- Shuts the open end of a drilled air duct in the side of a cylinder, for good.
- Port: M5 thread, 6 mm deep, at the bottom of a round seat 9 mm wide and 4 mm deep.
- Gasket: nylon, 5 × 8 × 0.5 mm, lies on the seat's floor.
- A sheet cover lies flat against the cylinder's face, so nothing may stand out of the seat.
- Pressure: up to 0.66 MPa of clean dry air, rising and falling with each stroke.
- Up to 60 °C.
- Needed: 2,000 a year.

The cover leaves 4 mm of depth for gasket and head together. A head 3 mm high on the 0.5 mm gasket ends 0.5 mm below the cylinder's face. At 8 mm across it covers the whole gasket and still drops into the 9 mm seat.

There is no room for a spanner round the head, so it has a 2.5 mm hexagon socket, 2.5 mm deep. The socket stops above the threaded shank and does not weaken it.

The shank reaches 4 mm into the 6 mm thread, so the collar clamps the gasket before the shank can bottom. Air at 0.66 MPa on the 8 mm circle pushes with only 33 N, which five turns of M5 hold easily. This is a standard collared port plug, turned in brass, nickel plated and rated at 1 MPa, so I buy it.

The model, in CadQuery:

```python
"""Plug."""

import math

import cadquery as cq

GASKET_T = 0.5


def hexagon(flats, z, height):
    return (
        cq.Workplane("XY")
        .workplane(offset=z)
        .polygon(6, flats / math.cos(math.pi / 6))
        .extrude(height)
    )


head = cq.Workplane("XY", origin=(0, 0, GASKET_T)).circle(4).extrude(3)
stem = cq.Workplane("XY", origin=(0, 0, GASKET_T)).circle(2.5).extrude(-(4 + GASKET_T))
plug = head.union(stem).cut(hexagon(2.5, 1, 3))

result = plug
```
